- Joins a quadcopter's leg to its retract, which swings it from 20° to 102° off plumb, outward.
- Datum: the pivot's axis; x outward, y up, mm.
- Pivot: a 4 mm dowel that turns with the block.
- Drive: a nut, 8.4 wide, with a 5 mm pin on each side, slides along y 10 from x 12.3 (leg down) to −12.3 (leg up). At both ends the leg must lock without loading the nut along its travel.
- Buffer: a rubber sleeve, 7 across, at (−10.5, −2.5), squeezed 0.5 at both ends of the swing.
- Housing: 15.6 wide inside, open below and outward; its walls end at x 21 and y −8, and its roof is at y 17.
- Leg tube: 18 outside, 16 inside, starting 40 from the pivot, with an M2.5 cross screw at 55 in the plane of the swing.
- Landing: 90 N upward at the skid, 186 from the pivot.
- 4,000 a year.

The lock decides the shape. Each of two cheeks has a Y-shaped slot, 5.2 mm wide at its stem, in which the pins swing the leg. At each end the pins run onto a flat that then lies parallel to their travel. A landing presses with 90 × 64 / 12.3 = 470 N square to that travel, so the nut isn't pushed along.

A heel and a prong meet the buffer at the two ends of the swing and keep the flats tight on the pins.

Such a fork would take long milling, so at this volume it is die-cast in A380. The gap between the cheeks widens upward by 1.5° a side for the slide, and leaves room for the nut. The pivot hole is reamed 0.03 mm under the dowel for a press fit. Cast straight, the Y-shaped slots would drag in the die; with draft alone, their flats would lean 1° under the pins. So they are cast at least 0.3 mm small all round with 1° of draft, and then milled straight to size in the same clamping as the reaming.

A hollow spigot, 15.8 mm across and 24 mm long, enters the tube. At its cross hole a landing gives about 20 MPa.

The part in FreeCAD (millimetres):

```python
"""Pivot block. Here the pivot's axis is y, and the leg runs along -z; x and z are the brief's x and y, turned with the leg."""

import math
import FreeCAD as App
import Part
from FreeCAD import Vector


def sin(degrees):
    return math.sin(math.radians(degrees))


def cos(degrees):
    return math.cos(math.radians(degrees))


def tan(degrees):
    return math.tan(math.radians(degrees))


LEG_SPLAY = 20
LEG_SWING = 82
DRAFT = 1
M25_CLEAR = 2.7
STUB_D, STUB_Z, SHOULDER_Z, SPIGOT_D, SPIGOT_Z, LEG_BOLT_Z = 19, -24, -40, 15.8, -64, -55
SPIGOT_BORE = 12.4
CHEEK_Y, CHEEK_W, FORK_GAP = 7.6, 11, 8
PIVOT_D = 4
PIVOT_PRESS = 0.03
RUNNING = 0.2
SCREW_Y = 10
NUT_STROKE = 12.3
TRUNNION_D = 5
LOCK_FLAT_Y, LOCK_FLAT_END = SCREW_Y - TRUNNION_D / 2, NUT_STROKE + 2
BUFFER_X = -10.5
BUFFER_Y = -2.5
BUFFER_D = 7
BUFFER_SQUEEZE = 0.5
MILL_STOCK = 0.3  # the least that the casting leaves in the Y-shaped slots


def rounded(points, radii, inset=0):
    """A closed wire in the XZ plane, counterclockwise in (x, z), with a radius for each corner. The inset moves all of it inward."""
    points = [Vector(x, 0, z) for x, z in points]
    corners = []
    for before, at, after, radius in zip(points[-1:] + points[:-1], points, points[1:] + points[:1], radii):
        # the outward normals of the two sides
        a, b = (Vector(way.z, 0, -way.x).normalize() for way in (at - before, after - at))
        if a.x * b.z - a.z * b.x < 0:
            radius = -radius
        miter = (a + b) * (1 / (1 + a.dot(b)))
        if radius:
            centre = at - miter * radius
            corners.append([centre + way * (radius - inset) for way in (a, (a + b).normalize(), b)])
        else:
            corners.append([at - miter * inset])
    edges = []
    for last, corner in zip(corners[-1:] + corners[:-1], corners):
        if (corner[0] - last[-1]).Length > 1e-6:  # some arcs run straight into the next
            edges.append(Part.LineSegment(last[-1], corner[0]).toShape())
        if len(corner) == 3:
            edges.append(Part.Arc(*corner).toShape())
    return Part.Wire(edges)


def drafted(middle, end):
    """A solid from the middle wire, in the XZ plane, to the end wire at CHEEK_Y on both sides."""
    half = Part.makeLoft([middle, end.translated(Vector(0, CHEEK_Y, 0))], True, True)
    return half.fuse(half.mirror(Vector(0, 0, 0), Vector(0, 1, 0)))


def rod(d, start, end):
    way = Vector(*end) - Vector(*start)
    return Part.makeCylinder(d / 2, way.Length, Vector(*start), way)


def turned(points, degrees):
    return [(x * cos(degrees) - y * sin(degrees), x * sin(degrees) + y * cos(degrees)) for x, y in points]


FORK_ANGLE = LEG_SPLAY + LEG_SWING / 2  # the fork stands upright at half stroke


def fork_gap():
    lean = (20 - STUB_Z) * tan(1.5)
    points = [(-FORK_GAP / 2, STUB_Z), (FORK_GAP / 2, STUB_Z), (FORK_GAP / 2 + lean, 20), (-FORK_GAP / 2 - lean, 20)]
    wire = Part.makePolygon([Vector(-25, y, z) for y, z in points + points[:1]])
    return Part.Face(wire).extrude(Vector(50, 0, 0))


def stub_core():
    height = STUB_Z - 3.5 - SPIGOT_Z
    return Part.makeCone(SPIGOT_BORE / 2, SPIGOT_BORE / 2 - height * tan(1.5), height, Vector(0, 0, SPIGOT_Z))


def leg_down(*points):
    """Points of the case, as they lie in the block when the leg is down."""
    return turned(points, -LEG_SPLAY)


def leg_up(*points):
    return turned(points, -LEG_SPLAY - LEG_SWING)


def fork_cheek(inset=0):
    """A prong for each end of the swing, and a heel. The buffer meets the heel when the leg is down, and the inner prong when it is up."""
    back, heel = (BUFFER_Y + way * (BUFFER_D / 2 - BUFFER_SQUEEZE) for way in (1, -1))
    tip = LOCK_FLAT_Y + 0.5
    hub, fillet = CHEEK_W / 2 + 1, 0.8

    # The fillets beside the round hub: their centres, and the corners where their tangents meet
    reach = hub + fillet
    back_y, heel_y = back - fillet, heel + fillet
    back_x, heel_x = (-math.sqrt(reach ** 2 - y ** 2) for y in (back_y, heel_y))
    back_corner = ((hub * reach - back * back_y) / back_x, back)
    heel_corner = ((hub * reach - heel * heel_y) / heel_x, heel)
    a, b = (Vector(x, y, 0).normalize() for x, y in leg_up((back_x, back_y)) + leg_down((heel_x, heel_y)))
    hub_corner = (a + b) * (hub / (1 + a.dot(b)))

    points = [(-CHEEK_W / 2, STUB_Z - 1), (CHEEK_W / 2, STUB_Z - 1), (CHEEK_W / 2, -8),
              *leg_down((LOCK_FLAT_END, LOCK_FLAT_Y - 2), (LOCK_FLAT_END, tip), (LOCK_FLAT_END - 5, tip)),
              *leg_up((5 - LOCK_FLAT_END, tip), (-LOCK_FLAT_END, tip), (-LOCK_FLAT_END, back), back_corner),
              (hub_corner.x, hub_corner.y),
              *leg_down(heel_corner, (BUFFER_X - 2, heel), (BUFFER_X - 2, heel - 2.4)), (-CHEEK_W / 2, -10.5)]
    return rounded(points, [0, 0] + [fillet] * 8 + [hub] + [fillet] * 4, inset)


def fork_mouth(stock=0):
    """A Y. The nut's pins swing the leg in its slot, and run out on a flat that then lies along their way: that locks the leg, with no load on the screw."""
    half, lean = (TRUNNION_D + RUNNING) / 2, LEG_SWING / 2
    corner = (half, (LOCK_FLAT_Y + half * sin(lean)) / cos(lean))
    side = [(half, SCREW_Y - 0.3 - half), corner, (half + 10 * cos(lean), corner[1] + 10 * sin(lean))]
    points = turned([*side, *((-x, y) for x, y in side[::-1])], -FORK_ANGLE)
    return rounded(points, [half, 0.5, 0, 0, 0.5, half], stock)


def pivot_casting():
    narrowing = CHEEK_Y * tan(DRAFT)
    pivot = drafted(fork_cheek(), fork_cheek(narrowing))
    pivot = pivot.cut(drafted(fork_mouth(MILL_STOCK + narrowing), fork_mouth(MILL_STOCK)))  # widens outward, for the die
    pivot = pivot.cut(fork_gap())
    points = [(0, SPIGOT_Z), (SPIGOT_D / 2 - 0.5, SPIGOT_Z), (SPIGOT_D / 2, SPIGOT_Z + 1), (SPIGOT_D / 2, SHOULDER_Z), (STUB_D / 2, SHOULDER_Z + 0.1),
              (STUB_D / 2, STUB_Z - 0.5), (FORK_GAP / 2, STUB_Z), (0, STUB_Z)]
    half_section = Part.Face(Part.makePolygon([Vector(r, 0, z) for r, z in points + points[:1]]))
    stub = half_section.revolve(Vector(0, 0, 0), Vector(0, 0, 1), 360)
    return pivot.fuse(stub).removeSplitter().cut(stub_core())


pivot = pivot_casting()
mouth = Part.Face(fork_mouth().translated(Vector(0, -CHEEK_Y, 0))).extrude(Vector(0, 2 * CHEEK_Y, 0))
pivot = pivot.cut(mouth)  # milled to size, in one clamping with the reaming
pivot = pivot.cut(rod(PIVOT_D - PIVOT_PRESS, (0, -STUB_D, 0), (0, STUB_D, 0)))
pivot = pivot.cut(rod(M25_CLEAR, (-STUB_D, 0, LEG_BOLT_Z), (STUB_D, 0, LEG_BOLT_Z)))

result = pivot.removeSplitter()
Part.show(result)
```
